- Cylinder, jaw guide and mount of a three-jaw air gripper; z runs up from the base.
- Piston: 50 mm bore, 7 mm stroke, rim at z = 6.9 to 21.1. Its 21 mm dish needs a stop at z = 16.3.
- Rod: 13.94 mm, sealed from the jaw space.
- Jaws at 90, 210 and 330°: flange 17.92 × 6.92 mm, sole at z = 28.04, neck 10 mm.
- Wedge arms, 7.2 mm wide, stop at z = 24.
- Plug: 50.9 mm, underside at z = 2.8, on a spiral ring for a 51 mm bore.
- Cover: 26 × 1.5 mm, flush at z = 40.
- 63 mm circle: M5 from above or 1/4-28 from below at 30, 150 and 270°; 4 mm dowels at 0 and 180°.
- Air: #10-32 side ports, or base feeds at x ±8, y 30 mm.
- Switches: 4 mm, at radius 31 mm.
- Loads: 7 bar; 823 N lifting one jaw.
- Under 80 mm across, light; 1,000 yearly.

The guides must centre on the cylinder's axis, so I cut both from one piece of 6061-T6 bar. It is turned, drilled and milled, then hard anodised to give jaws and piston a hard running surface.

- A 2.6 mm wall parts the cylinder from the jaw space. A 20 mm boss under it lengthens the rod's hole to 7.7 mm, holds the rod seal and stops the piston.
- The T-slots are 18 × 7 mm, 0.08 mm over the flange before coating, under lips 5 mm thick. A 9.5 mm channel below each clears the wedge's arm and gives it its stop.
- The plug's seal groove is 53.3 mm across, which leaves 1.7 mm to the 1/4-28 threads. Outside those threads the 72 mm body leaves 1.3 mm.
- Three scallops, 12 mm deep, let M5 heads sit below the top and take out weight.
- The side ports stand opposite the base feeds, so that their threads clear them.

CAD program (build123d, mm):

```python
"""Body."""

import math
from build123d import *

JAW_ANGLES = (90, 210, 330)
SCALLOP_ANGLES = (30, 150, 270)
STROKE = 7  # of the piston: 0.3 of it takes up the play in hooks and guides
EDGE = 0.3  # broken edges and small lead-ins
BLEND = 0.5  # at the foot of scallops, spot faces and the rod's boss
LEAD_ANGLE = 30  # of the lead-ins that a seal passes
LEAD_RUN = 1 / math.tan(math.radians(LEAD_ANGLE))
POINT_ANGLE = 140  # of the blind holes' floors
M3 = (3, 0.5, 2.5)
UNF_10 = (4.83, 25.4 / 32, 4.0)  # #10-32 UNF
UNF_QUARTER = (6.35, 25.4 / 28, 5.5)  # 1/4-28 UNF
BODY_D = 72
BODY_H = 40
BODY_CHAMFER = 0.4
SCALLOP_R = 55
SCALLOP_AT = 26.4  # from the axis to its wall
SCALLOP_FLOOR = 28
MOUNT_PCD = 63  # clearance holes for #10 or M5 screws
MOUNT_MOUTH = 5.9
REAR_THREAD = 12  # depth of the 1/4-28 threads in the base
REAR_MOUTH = 6.7
DOWEL_D = 4  # H7, for ISO 8734 pins
DOWEL_DEPTH = 6
DOWEL_CORE = 3.8
DOWEL_DRILLED = 7
DOWEL_ANGLES = (0, 180)
NECK_SLOT = 11.6
GUIDE_W = 18
GUIDE_H = 7
GUIDE_FLOOR = 28
GUIDE_END = 12.5  # the full width ends this far from the axis
GUIDE_END_R = 8
CHANNEL_W = 9.5  # room for the wedge's arms and the switch targets
CHANNEL_FLOOR = 24  # the wedge's arms land on it when the jaws close empty
SWITCH_D = 4.2
SWITCH_AT = 31
LEAD_SLOT_W = 4
LEAD_SLOT_H = 11
LOCK_Z = 16
LOCK_TURNS = (90, -90, 90)  # from each jaw's direction to its screw's
LOCK_THREAD = 13.5  # from the switch's axis to the notch that the thread starts in
LOCK_NOTCH = 4
OPEN_PORT = (255, 7.5)
CLOSE_PORT = (285, 21)
SPOT_D = 10
SPOT_DEPTH = 1.2
PORT_MOUTH = 5.5
PORT_THREAD = 5
PORT_DRILLED = 6.3
PASSAGE_D = 2
PASSAGE_PAST = 1  # the opening passages run so far into the bore
CLOSE_RAISED = 0.7  # the closing passages lie so far above their port's axis, clear of the piston's seal
CLOSE_END = 21  # they run on to this radius, as open grooves in the dividing wall
MANIFOLD_SPAN = 16
MANIFOLD_AT = 30
MANIFOLD_SEAT_D = 7
MANIFOLD_SEAT_DEPTH = 1.2
MANIFOLD_THREAD = 4
MANIFOLD_SHORT = 0.3  # each hole's full diameter ends this far under its cross hole's axis
CROSS_FACE = 34.6  # the cross holes' spot faces
CROSS_SPOT_D = 3.5
CROSS_DRILLED = 5
RING_T = 0.8
RING_GROOVE_D = 52.2
RING_GROOVE_W = 1
RING_ROOT_R = 0.1
RING_Z = 2  # the ring asks for an edge of three times its groove's depth, 1.8
SEAT_D = 51
SEAT_GROOVE_D = 53.3
SEAT_LAND = 0.8  # between the two grooves
PLUG_T = 3.6
CORD_GROOVE_W = 2
PLUG_Z = RING_Z + RING_T
PLUG_SEAL_Z = RING_Z + RING_GROOVE_W + SEAT_LAND + CORD_GROOVE_W / 2
SEAT_Z = PLUG_SEAL_Z + CORD_GROOVE_W / 2
BORE_D = 50
BOSS_D = 20  # under the dividing wall: it guides the rod, and the piston lands on it when the jaws are open
PISTON_HUB_H = 6
PISTON_GAP_UNDER = 0.5  # it never touches the plug, and air reaches the whole face at each end of the stroke
PISTON_GAP_OVER = 0.3
PISTON_LAND = 0.8  # outside band and seal
PISTON_RIB = 0.7  # between them
PISTON_GROOVE_W = 2.4
BAND_GROOVE_W = 2.5  # for guide strip 2.5 x 1.55
PISTON_Z = PLUG_Z + PISTON_GAP_UNDER
BAND_Z = PLUG_T + PISTON_LAND + BAND_GROOVE_W / 2
PISTON_GROOVE_Z = BAND_Z + BAND_GROOVE_W / 2 + PISTON_RIB + PISTON_GROOVE_W / 2
PISTON_H = PISTON_GROOVE_Z + PISTON_GROOVE_W / 2 + PISTON_LAND
BOSS_Z = PISTON_Z + PISTON_HUB_H + STROKE
WALL_Z = PISTON_Z + PISTON_H + STROKE + PISTON_GAP_OVER
ROD_HOLE = 14
ROD_GROOVE_D = 16.4
ROD_LAND = 1.1  # under its seal; the guide is all that lies above
ROD_SEAL_Z = BOSS_Z + ROD_LAND + CORD_GROOVE_W / 2
COVER_T = 1.5
COVER_RECESS_D = 26.5
COVER_PCD = 18.6
COVER_THREAD = 7.2
COVER_DRILLED = 8.2
COVER_Z = BODY_H - COVER_T
UP = (Align.CENTER, Align.CENTER, Align.MIN)
DOWN = (Align.CENTER, Align.CENTER, Align.MAX)
OUTWARD = (Align.MIN, Align.CENTER)


def polar(radius, angle, z=0):
    return (radius * math.cos(math.radians(angle)), radius * math.sin(math.radians(angle)), z)


def point_length(d):
    return d / 2 / math.tan(math.radians(POINT_ANGLE / 2))


def facing_out(radius, angle, z):
    """A plane that looks away from the body's axis, with its x pointing up."""
    return Plane(polar(radius, angle, z), x_dir=(0, 0, 1), z_dir=polar(1, angle))


def facing_down(x, y, z):
    return Plane((x, y, z), x_dir=(1, 0, 0), z_dir=(0, 0, -1))


PORT_FACE = BODY_D / 2 - SPOT_DEPTH
OPEN_PASSAGE = (OPEN_PORT[1], BORE_D / 2 - PASSAGE_PAST)
CLOSE_PASSAGE = (CLOSE_PORT[1] + CLOSE_RAISED, CLOSE_END)
MANIFOLD_PORTS = [(x, z, CROSS_FACE - math.sqrt(end ** 2 - x ** 2)) for x, (z, end) in ((-MANIFOLD_SPAN / 2, OPEN_PASSAGE), (MANIFOLD_SPAN / 2, CLOSE_PASSAGE))]
CROSS_PLANES = [Plane((x, CROSS_FACE, z), x_dir=(0, 0, 1), z_dir=(0, 1, 0)) for x, z, _ in MANIFOLD_PORTS]
LOCK_PLANES = [Plane(polar(SWITCH_AT, a, LOCK_Z), x_dir=(0, 0, 1), z_dir=polar(1, a + turn)) for a, turn in zip(JAW_ANGLES, LOCK_TURNS)]


def drill(d, depth):
    """A blind hole down from each current location, with its pointed floor."""
    Cylinder(d / 2, depth, align=DOWN, mode=Mode.SUBTRACT)
    with Locations((0, 0, -depth)):
        Cone(0, d / 2, point_length(d), align=DOWN, mode=Mode.SUBTRACT)


def countersink(mouth, d):
    Cone(d / 2, mouth / 2, (mouth - d) / 2, align=DOWN, mode=Mode.SUBTRACT)


def tap(thread, depth, mouth=None):
    Cylinder(thread[0] / 2, depth, align=DOWN, mode=Mode.SUBTRACT)
    if mouth:
        countersink(mouth, thread[0])


def section(points):
    """Half a turned piece's section, from (radius, z) corners."""
    with BuildSketch(Plane.XZ) as half:
        with BuildLine():
            Polyline(*points, close=True)
        make_face()
    return half.sketch


def circles(part, radius):
    return part.edges().filter_by(GeomType.CIRCLE).filter_by(lambda e: math.isclose(e.radius, radius, abs_tol=1e-4))


r, seat, bore, rod, boss = BODY_D / 2, SEAT_D / 2, BORE_D / 2, ROD_HOLE / 2, BOSS_D / 2
with BuildPart() as body:
    # Turned: cover recess, rod guide and its boss, bore and plug seat
    revolve(section([
        (seat + EDGE, 0), (r - BODY_CHAMFER, 0), (r, BODY_CHAMFER), (r, BODY_H - BODY_CHAMFER), (r - BODY_CHAMFER, BODY_H),
        (COVER_RECESS_D / 2, BODY_H), (COVER_RECESS_D / 2, COVER_Z), (rod + EDGE, COVER_Z), (rod, COVER_Z - EDGE),
        (rod, BOSS_Z + EDGE), (rod + EDGE, BOSS_Z), (boss, BOSS_Z), (boss, WALL_Z), (bore, WALL_Z),
        (bore, SEAT_Z + (seat - bore) * LEAD_RUN), (seat, SEAT_Z), (seat, EDGE * LEAD_RUN)]), Axis.Z)
    fillet(circles(body, boss).sort_by(Axis.Z)[-1], BLEND)

    # Grooves for the retaining ring, the plug's seal and the rod's seal
    with Locations((0, 0, RING_Z)):
        Cylinder(RING_GROOVE_D / 2, RING_GROOVE_W, align=UP, mode=Mode.SUBTRACT)
    fillet(circles(body, RING_GROOVE_D / 2), RING_ROOT_R)
    for d, z in ((SEAT_GROOVE_D, PLUG_SEAL_Z), (ROD_GROOVE_D, ROD_SEAL_Z)):
        with Locations((0, 0, z)):
            Cylinder(d / 2, CORD_GROOVE_W, mode=Mode.SUBTRACT)

    # Scallops, with the mounting holes in their floors
    with Locations(*[polar(SCALLOP_AT + SCALLOP_R, a, BODY_H) for a in SCALLOP_ANGLES]):
        Cylinder(SCALLOP_R, BODY_H - SCALLOP_FLOOR, align=DOWN, mode=Mode.SUBTRACT)
        countersink(2 * (SCALLOP_R + EDGE), 2 * SCALLOP_R)
    fillet(circles(body, SCALLOP_R).group_by(Axis.Z)[0], BLEND)
    with Locations(*[polar(MOUNT_PCD / 2, a, SCALLOP_FLOOR) for a in SCALLOP_ANGLES]):
        Cylinder(UNF_QUARTER[2] / 2, SCALLOP_FLOOR, align=DOWN, mode=Mode.SUBTRACT)
        countersink(MOUNT_MOUTH, UNF_QUARTER[2])

    # Jaw guides: neck, T-slot and the channel under it
    for width, floor in ((NECK_SLOT, GUIDE_FLOOR), (CHANNEL_W, CHANNEL_FLOOR)):
        with BuildSketch(Plane.XY.offset(floor)):
            with PolarLocations(0, 3, JAW_ANGLES[0]):
                Rectangle(BODY_D, width, align=OUTWARD)
        extrude(amount=BODY_H - floor, mode=Mode.SUBTRACT)
    with BuildSketch(Plane.XY.offset(GUIDE_FLOOR)):
        with PolarLocations(GUIDE_END - GUIDE_END_R, 3, JAW_ANGLES[0]):
            RectangleRounded(BODY_D, GUIDE_W, GUIDE_END_R, align=OUTWARD)
    extrude(amount=GUIDE_H, mode=Mode.SUBTRACT)

    # Threads for the cover
    with Locations(*[polar(COVER_PCD / 2, a, COVER_Z) for a in SCALLOP_ANGLES]):
        drill(M3[2], COVER_DRILLED)
        tap(M3, COVER_THREAD)

    # Switch holes, the slots for their leads and the threads for their set screws
    with Locations(*[polar(SWITCH_AT, a) for a in JAW_ANGLES]):
        Cylinder(SWITCH_D / 2, CHANNEL_FLOOR, align=UP, mode=Mode.SUBTRACT)
    with BuildSketch(*[facing_out(SWITCH_AT, a, 0) for a in JAW_ANGLES]):
        SlotOverall(2 * LEAD_SLOT_H, LEAD_SLOT_W)
    extrude(amount=r - SWITCH_AT, mode=Mode.SUBTRACT)
    for plane, turn in zip(LOCK_PLANES, LOCK_TURNS):
        with BuildSketch(plane.offset(LOCK_THREAD)):
            SlotCenterPoint((0, math.copysign(LOCK_NOTCH, turn)), (0, 0), LOCK_NOTCH)
        extrude(amount=r, mode=Mode.SUBTRACT)
        with Locations(plane.offset(LOCK_THREAD)):
            tap(M3, LOCK_THREAD)

    # Side ports and their passages
    with Locations(*[facing_out(PORT_FACE, *port) for port in (OPEN_PORT, CLOSE_PORT)]):
        Cylinder(SPOT_D / 2, 2 * SPOT_DEPTH, align=UP, mode=Mode.SUBTRACT)
        fillet(circles(body, SPOT_D / 2), BLEND)
        Cylinder(UNF_10[2] / 2, PORT_DRILLED, align=DOWN, mode=Mode.SUBTRACT)
        tap(UNF_10, PORT_THREAD, PORT_MOUTH)
    for (angle, _), (z, end) in ((OPEN_PORT, OPEN_PASSAGE), (CLOSE_PORT, CLOSE_PASSAGE)):
        with Locations(facing_out(PORT_FACE, angle, z)):
            drill(PASSAGE_D, PORT_FACE - end)

    # Manifold ports, and their cross holes with a thread for a plug
    for (x, z, depth), plane in zip(MANIFOLD_PORTS, CROSS_PLANES):
        with Locations(facing_down(x, MANIFOLD_AT, MANIFOLD_SEAT_DEPTH)):
            Cylinder(MANIFOLD_SEAT_D / 2, MANIFOLD_SEAT_DEPTH, align=UP, mode=Mode.SUBTRACT)
            drill(M3[2], z - MANIFOLD_SHORT - MANIFOLD_SEAT_DEPTH)
            tap(M3, MANIFOLD_THREAD)
        with Locations(plane):
            Cylinder(CROSS_SPOT_D / 2, SPOT_DEPTH, align=UP, mode=Mode.SUBTRACT)
            drill(M3[2], CROSS_DRILLED)
            drill(PASSAGE_D, depth)
            tap(M3, MANIFOLD_THREAD)

    # Base: rear threads and dowel holes
    with Locations(*[facing_down(*polar(MOUNT_PCD / 2, a)) for a in SCALLOP_ANGLES]):
        tap(UNF_QUARTER, REAR_THREAD, REAR_MOUTH)
    with Locations(*[facing_down(*polar(MOUNT_PCD / 2, a)) for a in DOWEL_ANGLES]):
        drill(DOWEL_CORE, DOWEL_DRILLED)
        Cylinder(DOWEL_D / 2, DOWEL_DEPTH, align=DOWN, mode=Mode.SUBTRACT)
        countersink(DOWEL_D + 2 * EDGE, DOWEL_D)

result = body.part
```
